One wall of a robot's swinging lower arm needs support from the fixed gear case beside it, around a turning hub. This part gives that support and also holds the hub's oil seal. Distances are in mm from the arm-side face of the support bearing, toward the gear case.

- Support bearing: 80 x 100 x 10. Its outer ring is bonded into the arm and comes with it; its inner ring must go on without press force through the balls.
- Gear case: 94 bore from 26 to 42, behind an 86 opening from 23 to 26. The part enters from the gear side.
- A tapered bearing starts at 42 and needs 4 free in front for its cage.
- Turning hub: 69 across up to 18, and 68 under the seal.
- Seal: 68 x 85 x 8, starting at 30.
- Load: about 7 kN radial at peak; the arm swings ±70°.
- Spatter outside, oil inside; 1,000 a year.

The part is round with a large bore, so I turn it from hollow S355 bar and grind the seats.

The rear seat is 94.07 mm, pressed into the 94 mm bore against its shoulder. It ends at 38 mm, which leaves the 4 mm for the cage. The nose is 79.98 mm, so the bearing's inner ring slides on by hand. A press fit here would have to be pushed home through the balls. The nose runs on to 11 mm, which leaves the ring 1 mm free before the neck's shoulder. With the shoulder at 10 mm, level with the ring's face, the ring would have no room to float, and if arm or case were a tenth out, pressing the seat home would still load the balls.

Between them an 85 mm neck passes the 86 mm opening. The bore is 74 mm and clears the hub by 2.5 mm all round; it opens to 85 mm for the seal.

The load acts 21 mm in front of the seat. That is 7,000 x 21 = 147 Nm, or about 6 MPa in the neck's 5.5 mm wall. Strength is no issue, so plain structural steel is enough.

CAD program (build123d, mm):

```python
"""Bearing carrier. Its nose is a push fit in the support bearing, whose inner ring stands still. Z points toward the gear case; the brief's zero, the bearing's arm-side face, is at z = 44."""

from build123d import *

CLOSE = 0.01
RING_PRESS = 0.07
LEAD_IN = 0.6
B61816 = (80, 100, 10)
RING_FLOAT = 1  # between the bearing's inner ring and the neck's shoulder
CAGE_ROOM = 4
SEAL_68 = (68, 85, 8)
SEAL_AT = 74
INNER_AT = 86
SEAL_GUARD = 74
CARRIER_SEAT, CARRIER_AT, CARRIER_NECK, SUPPORT_AT = 94, 70, 85, 44


def outline(*points):
    """A polygon; a third number rounds that corner."""
    with BuildSketch() as sketch:
        with BuildLine():
            Polyline([p[:2] for p in points], close=True)
        make_face()
        for p in points:
            if len(p) > 2:
                fillet(sketch.vertices().sort_by_distance((*p[:2], 0))[0], p[2])
    return sketch.face()


def half_section(*points):
    """A profile (radius, z) to revolve about Z."""
    return Plane.XZ * outline(*points)


def stepped(start, *steps, inside=(), edge=LEAD_IN):
    """The profile of a turned piece: (diameter, up to z) from start, outside and inside; outer corners are chamfered. A third number is the length of a cone that leads up to that step."""
    def wall(rows):
        return [p for (d, z, *cone), before in zip(rows, [start] + [row[1] for row in rows]) for p in (Vector(d / 2, before + sum(cone)), Vector(d / 2, z))]

    path, points = wall(steps) + wall(inside or [(0, steps[-1][1])])[::-1], []
    for before, p, after in zip(path[-1:] + path, path, path[1:] + path[:1]):
        a, b = before - p, after - p
        size = min(edge, 0.4 * a.length, 0.4 * b.length)
        points += [p + a.normalized() * size, p + b.normalized() * size] if p.X and size > 0.15 and a.cross(b).Z < 0 else [p]
    return half_section(*[(p.X, p.Y) for p in points])


with BuildPart() as part:
    end = INNER_AT - CAGE_ROOM
    revolve(stepped(SUPPORT_AT, (B61816[0] - 2 * CLOSE, SUPPORT_AT + B61816[2] + RING_FLOAT), (CARRIER_NECK, CARRIER_AT), (CARRIER_SEAT + RING_PRESS, end), inside=[(SEAL_GUARD, SEAL_AT), (SEAL_68[1], end)]))

result = part.part
```
